- Hangs an air gripper below a robot's tool flange.
- Datum: flange face and axis, z away from the robot.
- Flange: ISO 9409-1-40-4-M6, with four M6 threads on a 40 circle at 45°, a recess 25 × 4, a 6 mm pin hole at radius 20 on the upper side, and a 50 mm face.
- Gripper: its cylinder is 52 × 52 and 40 long, with its axis parallel to the flange's. Four M5 through-holes at ±20 lead to threads in the part beyond it.
- The cylinder should hang as near the flange axis as the M6 screws allow, and these must stay reachable with it in place.
- Two 3 mm air hoses come out of the flange's centre, in a grommet 12.4 outside.
- Load: 43 Nm bending at the wrist's peak torque.
- Counts against the robot's payload.
- Yearly need: 300.

Weight here comes off the payload, so the bracket is a plain plate of 6061-T6, milled, 10 thick and 60 wide.

The M6 screw seats reach 19.6 below the flange axis and the cylinder is 26 from its own axis to its edge, so the two axes need at least 45.6 between them. They are 50 apart, which leaves room for a key.

The cylinder's M5 screws enter from the flange side. Their heads sink 5.5, below the surface. Across those seats 40 mm of the width keeps its full thickness: 43 000 / (40 × 10² / 6) = 65 MPa, about a quarter of the yield strength.

A 24.96 spigot, 3 high, centres the plate in the flange's recess, and a pressed 6 mm pin sets its angle. The hoses pass through the spigot in a 12 mm hole that squeezes the grommet.

The model, in build123d:

```python
"""Gripper bracket."""

import math
from typing import NamedTuple
from build123d import *

STOCK = 3
LEAD_IN = 0.5
PILOT_PLAY = 0.04
TIGHT = 0.02
CLEAR = {3: 3.4, 4: 4.5, 5: 5.5, 6: 6.6, 8: 9, 10: 11}
SPOT = {3: 6, 4: 8, 5: 10, 6: 11, 8: 15, 10: 18}
DRILL_POINT = math.tan(math.radians(20))


def level(x, y, z, way=1):
    return Plane((x, y, z), x_dir=(1, 0, 0), z_dir=(0, 0, way))


def polar(r, angle):
    return r * math.cos(math.radians(angle)), r * math.sin(math.radians(angle))


def ring(d, count, first=0.0):
    return tuple(polar(d / 2, first + 360 * k / count) for k in range(count))


def grid(us, vs):
    return tuple((u, v) for u in us for v in vs)


def mirrored(half):
    """An outline from its half on the +v side."""
    return [*half, *((u, -v, *r) for u, v, *r in half[::-1] if v)]


def outline(corners):
    """A face from corners (u, v) or (u, v, radius)."""
    if sum(a[0] * b[1] - a[1] * b[0] for a, b in zip(corners, [*corners[1:], corners[0]])) < 0:
        corners = corners[::-1]
    spots, turns = [Vector(*c[:2]) for c in corners], []
    for k, c in enumerate(corners):
        p, r = spots[k], c[2] if len(c) > 2 else 0
        a, b = (spots[k - 1] - p).normalized(), (spots[(k + 1) % len(spots)] - p).normalized()
        half = math.radians(a.get_angle(b)) / 2
        turns.append((p + a * (r / math.tan(half)), p + (a + b).normalized() * (r / math.sin(half) - r), p + b * (r / math.tan(half))) if r else (p,))
    edges = []
    for turn, following in zip(turns, turns[1:] + turns[:1]):
        if len(turn) == 3:
            edges.append(Edge.make_three_point_arc(*turn))
        if (following[0] - turn[-1]).length > 1e-6:
            edges.append(Edge.make_line(turn[-1], following[0]))
    return Face(Wire(edges))


def slab(corners, plane, height):
    return Solid.extrude(plane * outline(corners), plane.z_dir * height)


def turned(profile, plane=Plane.XY):
    """A profile of (radius, height) or (radius, height, corner radius), revolved about the plane's normal."""
    return plane * Solid.revolve(Plane.XZ * outline(profile), 360, Axis.Z)


def broken(profile, size=LEAD_IN):
    """The profile with a chamfer on each square outside corner."""
    spots, out = [Vector(*p) for p in profile], []
    sense = sum(a.cross(b).Z for a, b in zip(spots, spots[1:] + spots[:1]))
    for k, p in enumerate(spots):
        a, b = spots[k - 1] - p, spots[(k + 1) % len(spots)] - p
        square = p.X > 0 and abs(a.dot(b)) < 1e-6 and b.cross(a).Z * sense > 0 and min(a.length, b.length) > 2.5 * size
        out += [(round(q.X, 4), round(q.Y, 4)) for q in ((p + a.normalized() * size, p + b.normalized() * size) if square else (p,))]
    return out


def stepped(start, outside, inside=(), chamfer=LEAD_IN):
    """The chamfered profile of a round piece: from start, steps of (diameter, up to height) outside and in its bore."""
    def chain(steps):
        return [p for (d, z), z0 in zip(steps, (start, *(s[1] for s in steps))) for p in ((d / 2, z0), (d / 2, z))]
    return broken(chain(outside) + chain(inside or [(0, outside[-1][1])])[::-1], chamfer)


class Holes(NamedTuple):
    """Like holes at places on a plane whose normal points out of the metal."""
    kind: str  # drill, tap, ream or flat
    plane: Plane
    at: tuple
    d: float
    depth: float
    through: bool = False
    pitch: float = 0
    point: float = DRILL_POINT

    def places(self, lift=0):
        return [self.plane.location * Pos(u, v, lift) for u, v in self.at]

    def drilled(self):
        """The drill's diameter, and how deep its full diameter goes."""
        if self.kind == "tap":
            return round((self.d - self.pitch) * 10 + 0.01) / 10, self.depth + 2 * self.pitch * (not self.through)
        return (round(self.d - 0.2, 1), self.depth + (not self.through)) if self.kind == "ream" else (self.d, self.depth)

    def cutters(self):
        r, (core, deep) = self.d / 2, self.drilled()
        foot = [(0, -self.depth)] if self.through or self.kind == "flat" else [(core / 2, -self.depth), (core / 2, -deep), (0, -deep - core / 2 * self.point)]
        one = turned(list(dict.fromkeys([(0, STOCK), (r, STOCK), (r, -self.depth), *foot])))
        return [place * one for place in self.places()]

    def threads(self):
        return [{"male": False, "d": self.d, "pitch": self.pitch, "from": p.position, "to": q.position} for p, q in zip(self.places(), self.places(-self.depth))]


def passed(plane, at, size, depth):
    return Holes("drill", plane, at, CLEAR[size], depth, True)


def sunk(plane, at, size, depth):
    return Holes("flat", plane, at, SPOT[size], depth)


def machine(features):
    """Takes the features out of the part that is being built."""
    for feature in features.values() if isinstance(features, dict) else features:
        add(feature.cutters(), mode=Mode.SUBTRACT, clean=False)


DOWEL = 6
AIR_BUSH = (6.8, 12.4, 6)
SQUEEZE = 0.4
TOOL_SCREWS = ring(40, 4, 45)
TOOL_DOWEL = ((20, 0),)
TOOL_PILOT = (25, 4)
GRIP_DROP, BRACKET_THICK, BRACKET_R = 50, 10, 30
CYLINDER = (52, 40)
CYLINDER_SCREWS = grid((-20, 20), (-20, 20))
BRACKET_OUTLINE = mirrored([(-GRIP_DROP - CYLINDER[0] / 2 - 1, BRACKET_R, 6), (BRACKET_R, BRACKET_R, BRACKET_R)])
BRACKET_FRONT = {
    "screw seats": sunk(level(0, 0, BRACKET_THICK), TOOL_SCREWS, 6, 5),
    "screws": passed(level(0, 0, BRACKET_THICK - 5), TOOL_SCREWS, 6, BRACKET_THICK - 5),
    "dowel": Holes("ream", level(0, 0, BRACKET_THICK), TOOL_DOWEL, DOWEL - TIGHT, BRACKET_THICK, True),
    "air lines": Holes("drill", level(0, 0, BRACKET_THICK), ((0, 0),), AIR_BUSH[1] - SQUEEZE, BRACKET_THICK + TOOL_PILOT[1], True),
}
BRACKET_BACK = {
    "cylinder screw seats": sunk(level(-GRIP_DROP, 0, 0, -1), CYLINDER_SCREWS, 5, 5.5),
    "cylinder screws": passed(level(-GRIP_DROP, 0, 5.5, -1), CYLINDER_SCREWS, 5, BRACKET_THICK - 5.5),
}
BRACKET_PILOT = (TOOL_PILOT[0] - PILOT_PLAY, TOOL_PILOT[1] - 1)

with BuildPart() as part:
    add(slab(BRACKET_OUTLINE, Plane.XY, BRACKET_THICK))
    add(turned(stepped(-BRACKET_PILOT[1], [(BRACKET_PILOT[0], 2)])))
    machine(BRACKET_FRONT | BRACKET_BACK)

result = part.part
```
